Light beams across a conveyor tell when bottles are queuing, and each end of a beam needs a holder that fixes to the conveyor's side, which makes 240 holders a year. With the centre of the side's nut slot as zero height, an M5 hand knob clamps there, the belt's top is at 22 mm, the guide rods that the beam must pass over have their tops at 45 mm, and the beam belongs at 48 mm for a 40 mm bottle, with adjustment for bottles from 28 to 50 mm. The sensor head has an M4 thread 10 mm long and is held by a nut 3.2 mm high; the only loads are its thin cable and the cloth that wipes the machine.

A straight strip of 4 mm stainless steel, 22 x 120 mm, is stiff enough to stay aimed when it is wiped. It takes 4 mm of the sensor's 10 mm thread, which leaves 6 mm for the nut.

It has two slots in line. The upper one is 4.3 mm wide, with end centres at 40 and 88 mm, so the sensor can be set to the bottle. The lower one is 5.5 mm wide and runs from -12 to 22 mm, so the whole post can also shift when the knob is loosened. The tops of 28 to 50 mm bottles lie at 50 to 72 mm, and the beam must pass below them but above the guide rods at 45 mm. That leaves 5 mm of height for the smallest bottle and 27 mm for the largest, all within the upper slot's reach.

Each post is one flat laser-cut piece without bends, and it is symmetrical, so the same part serves both sides of the conveyor. The corners have a 3 mm radius.

The part in build123d (millimetres):

```python
"""Sensor post."""

from build123d import *

BACK = (0, 1, 0)
CUT = Mode.SUBTRACT


def rounded(w, h, radius, x=0, y=0):
    with BuildSketch() as shape:
        with Locations((x, y)):
            RectangleRounded(w, h, radius)
    return shape.sketch


def slot(a, b, width):
    with BuildSketch() as shape:
        SlotCenterPoint((Vector(a) + Vector(b)) / 2, b, width)
    return shape.sketch


def along_y(sketch, y0, y1, mode=Mode.ADD):
    """Extrudes a sketch in x and z."""
    extrude(Plane.XZ.offset(-y0) * sketch, y1 - y0, BACK, mode=mode)


with BuildPart() as p:
    along_y(rounded(22, 120, 3, 0, 38), -4, 0)
    along_y(slot((0, -12), (0, 22), 5.5), -4, 0, CUT)
    along_y(slot((0, 40), (0, 88), 4.3), -4, 0, CUT)

result = p.part
```
